- Holds the screw drive of a robot gripper between the two halves of its case.
- Datum: the motor's front face, with the lead screw along z.
- Motor: Ø22 mm, with a centring collar of Ø12 × 3 mm and two M2.5 threads, 5 mm deep, at x ±8.5 mm.
- Case: bosses press on this part from both sides at y ±10 mm; the case's halves would meet with the bosses 19.8 mm apart. An M4 screw runs through each pair along y, at x ±19 mm, z 4 mm.
- Room inside the case: 54 mm along x, but at z 4 mm the case's splash walls surround this part. Their opening is 20.6 mm across y and 49.4 mm along x, narrowing to 48.7 mm at y ±10 mm.
- The lead screw pushes or pulls with up to 390 N along z.
- Together with walls in the case, it should keep splashes from the links away from motor and circuit board.
- Needed: 3,000 a year.

The bosses leave 20 mm across y, and the drive's force has to travel from screws at 8.5 mm out to others at 19 mm. A short flat bar does that: 48 × 20 × 8 mm, sawn from cold-drawn 6061-T6 stock, so that no outside face needs milling. The stock is ordered 20 ±0.1 mm wide: extruded bar can be 0.3 mm too narrow, and the case would then shut before its bosses grip.

The weakest place is the middle, where the 12 mm hole for the motor's collar leaves 8 mm of width. Bending there is 195 × 10.5 = 2,050 N mm, over 8 × 8² / 6 = 85 mm³, or 24 MPa.

The 8 mm thickness also takes the 4.5 mm cross holes for the M4 screws, with 1.75 mm left above and below. M2.5 × 12 screws pass through it and find 4 mm of thread in the motor.

Being a solid bar, it closes the middle of the case against splashes, but for slits between it and the splash walls: 0.3 mm along its sides and up to 0.7 mm at its ends. Water can creep through these, so they must be filled with silicone as the case is shut. All holes are made in one jig, and the part is tumbled to take off the burrs.

The part in CadQuery (millimetres):

```python
"""Drive bridge."""

import cadquery as cq

CLEAR = {2.5: 2.9, 3: 3.4, 4: 4.5, 5: 5.5, 6: 6.6, 8: 8.5}
SHELL_SCREWS = [(side * 19, 94) for side in (1, -1)]
BRIDGE, BRIDGE_AT = (48, 20, 8), 90  # carries the drive, and with the shells' cross walls keeps splashes from motor and board
DRIVE_PILOT = 12
DRIVE_HOLES = 17

bridge = (
    cq.Workplane("XY")
    .box(*BRIDGE, centered=(True, True, False))
    .faces(">Z")
    .workplane(origin=(0, 0, 0))
    .hole(DRIVE_PILOT)
    .rarray(DRIVE_HOLES, 1, 2, 1)
    .hole(CLEAR[2.5])
)
screws = (
    cq.Workplane("XZ")
    .pushPoints([(x, z - BRIDGE_AT) for x, z in SHELL_SCREWS])
    .circle(CLEAR[4] / 2)
    .extrude(BRIDGE[1], both=True)
)

result = bridge.cut(screws)
```
